The push handle of a robot is bolted through a soft plastic roof, and this part leads the load at its left end down to the steel chassis. Positions are from the centre line, behind the wheel axle and above the floor. The handle's M6 bolt goes up into it from below, at 335, 364 and 766 mm, where the roof slopes 13.5° to the rear and 3° outward. The chassis wall's inner face is 306 mm out, with M6 threads at 235 and 400 mm, both 470 mm high. In between lies a 3 mm deck, 500 mm high, with a 10 × 30 mm slot above each thread. Roof height varies by 3 mm either way. The bolt sees up to 140 N up or down. One per robot, 300 a year.

Bolt and wall are only 29 mm apart sideways but about 300 mm apart in height, so a flat plate with one flange does the job: S235, 4 mm, laser-cut and folded once.

The flange lies at the roof's slope, so the bolt pulls square on it. It is 40 mm wide; at the fold 140 N × 33 mm / (40 × 4² / 6) = 43 MPa.

Below it the plate divides into two legs, 20 mm wide, that run to both threads. Spread 165 mm apart, they also resist fore-and-aft push. Each leg passes its deck slot with 5 mm to spare at either edge. The screw holes are upright slots with 8 mm of travel, which covers the roof's 3 mm either way; the screws are tightened once the roof is in place, so nothing is strained. The leg ends are rounded to find the deck's slots. Zinc plating is enough indoors.

The model, in FreeCAD:

```python
"""Left stay."""

import math
import FreeCAD as App
import Part
from FreeCAD import Vector

HALF_WIDTH = 386
SHELL_WALL = 4
CREST_Y = 40
CREST_Z = 818
ROOF_R = 1400
CROWN_R = 6000
BRIDGE_ANGLE = 13.5
BRIDGE_BOLT_X = (-335, -30, 30, 335)
STAY_T = 4
STAY_W = 20
STAY_HEAD = (40, 11, 45)
STAY_LEG_Y = (235, 400)
STAY_BOLT_Z = 470
STAY_SLOT = 8
WALL_X = 306
DECK_Z = 500
DECK_T = 3
DECK_TOP = DECK_Z + DECK_T
CLEAR = {3: 3.4, 4: 4.5, 5: 5.5, 6: 6.6, 8: 9}  # ISO 273 medium
END_PLAY = 0.2
BEDDING = 0.1  # under a flat seat on a moulded face


def pos(x, y, z):
    return App.Placement(Vector(x, y, z), App.Rotation())


def rot(axis, angle):
    return App.Placement(Vector(), App.Rotation(axis, angle))


def rounded(corners):
    """Face of a polygon, from the point and the radius of each corner."""
    edges = []
    first = last = None
    for k, (p, radius) in enumerate(corners):
        start = end = p
        if radius:
            u = (corners[k - 1][0] - p).normalize()
            v = (corners[(k + 1) % len(corners)][0] - p).normalize()
            half_angle = u.getAngle(v) / 2
            run = radius / math.tan(half_angle)
            middle = p + (u + v).normalize() * (radius / math.sin(half_angle) - radius)
            start, end = p + u * run, p + v * run
        if last is None:
            first = start
        else:
            edges.append(Part.LineSegment(last, start).toShape())
        if radius:
            edges.append(Part.Arc(start, middle, end).toShape())
        last = end
    edges.append(Part.LineSegment(last, first).toShape())
    return Part.Face(Part.Wire(edges))


def folded(points, thickness, radius):
    """Section of a bent sheet in XZ: one face runs through the points, the metal lies on their left, bends to the left have this inside radius."""
    face = [Vector(x, 0, z) for x, z in points]
    lefts = []
    for a, b in zip(face, face[1:]):
        along = (b - a).normalize()
        lefts.append(Vector(-along.z, 0, along.x))
    back = [p + (a + b) * (thickness / (1 + a.dot(b))) for p, a, b in zip(face, lefts[:1] + lefts, lefts + lefts[-1:])]
    bends = range(1, len(face) - 1)
    outside = [(p, radius + thickness if k in bends else 0) for k, p in enumerate(face)]
    inside = [(p, radius if k in bends else 0) for k, p in enumerate(back)]
    return rounded(outside + inside[::-1])


def slot(y, z, length, width):
    """Upright slot in YZ, its length between the centres of its ends."""
    r, s = width / 2, length / 2
    a, b = Vector(0, y + r, z + s), Vector(0, y - r, z + s)
    c, d = Vector(0, y - r, z - s), Vector(0, y + r, z - s)
    return Part.Face(Part.Wire([
        Part.Arc(a, Vector(0, y, z + s + r), b).toShape(),
        Part.LineSegment(b, c).toShape(),
        Part.Arc(c, Vector(0, y, z - s - r), d).toShape(),
        Part.LineSegment(d, a).toShape(),
    ]))


def on_roof(x, angle):
    """A place on the roof, so many degrees behind its crest."""
    arch = pos(0, CREST_Y, CREST_Z - ROOF_R) * rot(Vector(1, 0, 0), -angle) * pos(0, 0, ROOF_R - CROWN_R)
    return arch * rot(Vector(0, 1, 0), math.degrees(math.asin(x / CROWN_R))) * pos(0, 0, CROWN_R)


BRIDGE = on_roof(0, BRIDGE_ANGLE)
BRIDGE_SEAT = SHELL_WALL + END_PLAY + BEDDING
STAY_SEAT = on_roof(BRIDGE_BOLT_X[-1], BRIDGE_ANGLE) * pos(0, 0, -BRIDGE_SEAT)

(width, reach, neck), (front, rear), half, web = STAY_HEAD, STAY_LEG_Y, STAY_W / 2, WALL_X - STAY_T
seat, knee, foot = BRIDGE.inverse() * STAY_SEAT, DECK_TOP + STAY_W, STAY_BOLT_Z - STAY_SLOT / 2 - half
tip, slope = seat.multVec(Vector(reach, 0, 0)), seat.Rotation.multVec(Vector(1, 0, 0))
# the outline is drawn in YZ
crown = [(BRIDGE.multVec(Vector(0, way * width / 2, z)), 0) for way, z in ((1, -neck), (1, 0), (-1, 0), (-1, -neck))]
crotch = (BRIDGE.multVec(Vector(0, 0, -neck - STAY_W)), 0)
legs = [
    [
        (Vector(0, y - half, knee), 0),
        (Vector(0, y - half, foot), half - 1),
        (Vector(0, y + half, foot), half - 1),
        (Vector(0, y + half, knee), 0),
    ]
    for y in (front, rear)
]

section = folded([(tip.x, tip.z), (web, tip.z + (web - tip.x) * slope.z / slope.x), (web, -DECK_Z)], STAY_T, STAY_T)
section.translate(Vector(0, front - rear, 0))
sheet = section.extrude(Vector(0, 2 * (rear - front), 0)).transformed(BRIDGE.toMatrix())

outline = rounded(crown + legs[0] + [crotch] + legs[1])
stay = sheet.common(outline.extrude(Vector(HALF_WIDTH, 0, 0)))

for y in (front, rear):
    stay = stay.cut(slot(y, STAY_BOLT_Z, STAY_SLOT, CLEAR[6] + 1).extrude(Vector(HALF_WIDTH, 0, 0)))

bolt_hole = Part.makeCylinder(CLEAR[6] / 2, 3 * STAY_T, Vector(0, 0, -2 * STAY_T))
stay = stay.cut(bolt_hole.transformed(STAY_SEAT.toMatrix()))

result = stay.removeSplitter()
Part.show(result)
```
